This is the floor of a pull-out keyboard drawer that also carries a hinged screen.

Datum: x 0 at the centre; y back from the rack face; z up from the unit's underside.
- Slide bars: inner faces x ±209.6; M4 at y 50, 316, 398, z 11.6.
- Deck: stands on z 6, underside z 19; front skirt's inner face y 1, side skirts' x ±203.7. M3 from below at x -180, 20, 180, y 30; M3 from behind into face y 357 at x -76, 18, 112, z 12.
- Key frame: 2.2 screws from below, x -170, -60, 50, 160, y 121 and 178.
- M3 supports: (-56, 264), (43, 264), (-56, 316), (43, 316), (160, 290); touchpad (-102 and -14, 28 and 78).
- Hinges: M3 at x ±145, y 329, 342, 355, tapped in two 3 mm steel seats, which are spot-welded on the floor from x ±136 to ±207 and y 324 to 388; 19.5 N m each.
- M4 studs: cable-arm post (-100, 402.5), earth (-160, 402.5).
- Palm load 150 N.
- 3,000 a year.

The pan ties two slide bars together and gives everything else its place. It is 1.2 mm DC01, turret-punched and bent, and powder-coated after welding and clinching, with threads and the earth point left bare.

- **Side flanges:** 12.7 high, up to z 17.5. They lie flat on the slide bars, leave room for M4 heads round the axis at z 11.6, and stay below the deck's top.
- **Front flange:** stiffens the edge under the hands and stands 0.4 behind the deck's skirt.
- **Rear flange:** bent up from the floor at y 357, with three extruded M3 threads for the deck. The floor behind it is cut away between x -90 and 134.
- **Rear wings:** the floor runs on to y 410 at both sides, to carry the hinges, the arm post and the earth stud. The welded seats lead each hinge's moment out to the side flange; the 1.2 floor alone would yield. Its 3.4 holes only clear the hinge screws.

Holes of 4.2 take clinched standoffs; studs have 4.0 holes.

The part in FreeCAD (millimetres):

```python
"""Pan."""

import math

import FreeCAD as App
import Part
from FreeCAD import Vector

X, Y, Z = Vector(1, 0, 0), Vector(0, 1, 0), Vector(0, 0, 1)
SIDES = (1, -1)  # right, left
BEND_R = 1
COLLAR_H = {(3, 1): 1.1, (3, 1.2): 1.15, (3, 1.5): 1.3}  # by thread and sheet
STANDOFF_D = 4.2
RAIL_X = 224.6
RAIL_T = 1.5
WALL_X = RAIL_X - RAIL_T
SLIDE_W = 10.5
SLIDE_Z = 11.6
INNER_Y = (14, 654)
PAN_SCREWS = (50, 316, 398)
SIDE_T = 3
PAN_T, PAN_X, PAN_Z, PAN_L, PAN_H = 1.2, WALL_X - SLIDE_W - SIDE_T, 4.8, 410, 12.7
FLOOR_Z = PAN_Z + PAN_T
DECK_T = 1
DECK_X = 204.7
DECK_L = 358
DECK_POSTS = [(x, 30) for x in (-180, 20, 180)]
REAR_X, DECK_SCREWS = 133, [(x, DECK_L, 12) for x in (-76, 18, 112)]
TOUCH_AT = (-58, 53)
TOUCH_EARS = (44, 25)
TOUCH_POSTS = [(TOUCH_AT[0] + s * TOUCH_EARS[0], TOUCH_AT[1] + t * TOUCH_EARS[1]) for s in SIDES for t in SIDES]
U = 19
KEYS_Y = 102
FRAME_SCREWS = [(x, KEYS_Y + row * U) for x in (-170, -60, 50, 160) for row in (1, 4)]
SELECTOR_POSTS = [(-56, 264), (43, 264), (-56, 316), (43, 316), (160, 290)]
PIVOT = Vector(0, 368, 27)
BASE_Y = -45
SEAT_HOLES = [(9, 5 + 13 * k) for k in range(3)]
BASE_SEAT = (136, BASE_Y + 1)  # inner front corner
BASE_SCREWS = [(BASE_SEAT[0] + dx, BASE_SEAT[1] + dy) for dx, dy in SEAT_HOLES]
ARM_TIP = Vector(-100, 402.5, FLOOR_Z)
PAN_STUD = (-160, ARM_TIP.y)


def flange(a, b, inward, height, t, r=BEND_R):
    """A bend and its upright leg, whose outer corner line runs from a to b."""
    e = r + t
    outer, inner = e - e * math.sqrt(0.5), e - r * math.sqrt(0.5)

    def at(u, v):
        return a + inward * u + Z * v

    profile = Part.Wire([
        Part.makeLine(at(0, height), at(0, e)),
        Part.Arc(at(0, e), at(outer, outer), at(e, 0)).toShape(),
        Part.makeLine(at(e, 0), at(e, t)),
        Part.Arc(at(e, t), at(inner, inner), at(t, e)).toShape(),
        Part.makeLine(at(t, e), at(t, height)),
        Part.makeLine(at(t, height), at(0, height)),
    ])
    return Part.Face(profile).extrude(b - a)


def floor_holes(points, d):
    return [Part.makeCylinder(d / 2, 2 * PAN_T, Vector(x, y, PAN_Z - PAN_T)) for x, y in points]


e, front, back = BEND_R + PAN_T, DECK_T + 0.4, DECK_L - DECK_T
outline = [
    (e - PAN_X, front + e),
    (PAN_X - e, front + e),
    (PAN_X - e, PAN_L),
    (REAR_X + 1, PAN_L),
    (REAR_X + 1, back - e),
    (ARM_TIP.x + 10, back - e),
    (ARM_TIP.x + 10, PAN_L),
    (e - PAN_X, PAN_L),
]
floor = Part.makePolygon([Vector(x, y, PAN_Z) for x, y in outline + outline[:1]])
pan = Part.Face(floor).extrude(Z * PAN_T)
pan = pan.fuse(flange(Vector(3 - DECK_X, front, PAN_Z), Vector(DECK_X - 3, front, PAN_Z), Y, PAN_H, PAN_T))
for s in SIDES:
    pan = pan.fuse(
        flange(Vector(s * PAN_X, INNER_Y[0], PAN_Z), Vector(s * PAN_X, PAN_L, PAN_Z), X * -s, PAN_H, PAN_T)
    )
    pan = pan.cut(floor_holes([(s * x, PIVOT.y + y) for x, y in BASE_SCREWS], 3.4))
pan = pan.cut([
    Part.makeCylinder(4.3 / 2, 2 * (PAN_X + 1), Vector(-PAN_X - 1, y, SLIDE_Z), X)
    for y in PAN_SCREWS
])
pan = pan.fuse(flange(Vector(ARM_TIP.x + 15, back, PAN_Z), Vector(REAR_X - 4, back, PAN_Z), Y * -1, PAN_H, PAN_T))

# Extruded, tapped holes for the deck screws
pan = pan.fuse([
    Part.makeCylinder((3 + PAN_T) / 2, COLLAR_H[3, PAN_T], Vector(x, back - PAN_T, z), Y * -1)
    for x, _, z in DECK_SCREWS
])
pan = pan.cut([
    Part.makeCylinder(3 / 2, 2 * (PAN_T + 0.2), Vector(x, back + 0.2, z), Y * -1)
    for x, _, z in DECK_SCREWS
])

pan = pan.cut(floor_holes([PAN_STUD, (ARM_TIP.x, ARM_TIP.y)], 4))
pan = pan.cut(floor_holes(SELECTOR_POSTS + TOUCH_POSTS, STANDOFF_D))
pan = pan.cut(floor_holes(DECK_POSTS, 3.4))
pan = pan.cut(floor_holes(FRAME_SCREWS, 2.5))

result = pan.removeSplitter()
Part.show(result)
```
